Once pulled off, the small cap of a laboratory pouring spout must stay attached. This part links the two. Distances are in mm along the spout's straight leg, from its start at the elbow.

- Leg: PTFE, 19 across up to 18, then a chamfered shoulder down to 16.1. Fingers must be able to slide the link along it, and back round the 45° elbow (centreline radius 18), to park the cap.
- Cap: PTFE, 22 across at most, from 21 to 49. On its end is a neck 7.2 across and 1.4 long, under a head of 8. The cap turns on the link.
- The cap moves 20 straight out before it is free.
- A loose collar with a 23 hole, behind the link, must not come off over the leg.
- While closed, the link must not push on the cap.
- It stays dry, and is autoclaved at 121 °C.
- The shop can't reform a moulding.
- 3,000 a year.

PP flexes well and stands the autoclave, so ring, strap and eye are one injection moulding.

The strap is 1 thick and moulded in its arch. Sprung from flat to the same mean radius of 21.6, it would hold 2.3% of strain and push on the closed cap. It measures 100 between hole centres. With the cap 20 out, the centres are 64 apart, so there is slack.

The ring is 27 across and stops the collar's 23 hole. Its 19.8 bore clears the leg, and four nubs on an 18.8 circle do the gripping, with 0.1 of press a side. They should slide at about 8 N, an estimate to be tested. Fingers can manage that, but a hard tug will also pull the ring off.

The 7.3 eye snaps over the head and turns on the neck. Ring and eye each open by 1°, so that one slide can leave the space between them. Flares of R18 carry the strap into both.

The part in build123d (millimetres):

```python
"""Tether. Z runs along the leg's axis towards the cap; Z = 0 is the crown's level, 27.85 from the leg's start."""

from math import radians, tan
from build123d import *

DRAFT = 0.7
STEM_D = 19
LEG = 18
CAP_L = 28
CAP_GAP = 3  # to the shoulder: the cap can go 2 further towards the elbow as the PTFE settles
STRAP_W, STRAP_T, STRAP_LEG, FLARE_R = 6.5, 1, 16, 18
SPREAD = 1  # degrees that ring and eye each open, the draft of the slide between them
LOOP_D, LOOP_BORE, LOOP_Z = 27, 19.8, 5.5  # drawn back round the elbow, the ring parks the open cap
NUBS, NUB_W, NUB_L, NUB_R = 4, 5, 1.4, 1.2  # one lies under the strap; all point to the collar
NUB_TIP_T, NUB_FLANK_ANGLE, NUB_BACK_ANGLE = 0.7, 75, 35
NUB_BITE = 0.1  # press on the plain leg, a side
EYE_D = 14
EYE_BORE, EYE_LIFT = 7.3, 0.2  # snaps over the stud, and turns on its neck
CAP_Z = LEG + CAP_GAP
ARCH_H = (CAP_Z + CAP_L + EYE_LIFT + STRAP_T - LOOP_Z) / 2  # from the crown's level to the outer faces of ring and eye
ARCH_R = ARCH_H - STRAP_T - STRAP_LEG * tan(radians(SPREAD))


def within_arch(radius, length):
    """Side view of all that lies within this radius of the arch, and between its legs of this length."""
    with BuildSketch(Plane.XZ) as side:
        with BuildLine():
            arch = CenterArc((STRAP_LEG, 0), radius, SPREAD - 90, 180 - 2 * SPREAD)
            lower = PolarLine(arch @ 0, length, 180 + SPREAD)
            upper = PolarLine(arch @ 1, length, 180 - SPREAD)
            Line(lower @ 1, upper @ 1)
        make_face()
    return side.sketch


reach, draft = STRAP_LEG + LOOP_D, ARCH_H * tan(radians(DRAFT))
with BuildPart() as nub:
    with BuildSketch(Plane.YZ) as face:
        Trapezoid(NUB_W, NUB_L + 2 * STRAP_T, NUB_FLANK_ANGLE, rotation=180, align=(Align.CENTER, Align.MAX))
        fillet(face.vertices().group_by(Axis.Y)[0], NUB_R)
    extrude(amount=NUB_W)
    split(bisect_by=Plane(Pos(NUB_TIP_T, 0, 0) * Rot(0, NUB_BACK_ANGLE - 90, 0)))
with BuildPart() as tether:
    for d, bore, side in ((LOOP_D, LOOP_BORE, -1), (EYE_D, EYE_BORE, 1)):
        with BuildSketch() as plan:
            Circle(d / 2 + draft)
            Rectangle(reach, STRAP_W, align=(Align.MIN, Align.CENTER))
            fillet(plan.vertices().filter_by_position(Axis.X, 0, d / 2, inclusive=(False, True)), FLARE_R)
        extrude(amount=side * (ARCH_H + STRAP_T), taper=DRAFT)
        with BuildSketch():
            Circle(bore / 2)
        extrude(amount=side * (ARCH_H + STRAP_T), mode=Mode.SUBTRACT)
    extrude(within_arch(ARCH_R + STRAP_T, reach), LOOP_D, both=True, mode=Mode.INTERSECT)
    with Locations((0, 0, -ARCH_H - NUB_L)), PolarLocations(STEM_D / 2 - NUB_BITE, NUBS):
        add(nub.part)
    extrude(within_arch(ARCH_R, reach), LOOP_D, both=True, mode=Mode.SUBTRACT)

result = tether.part
```
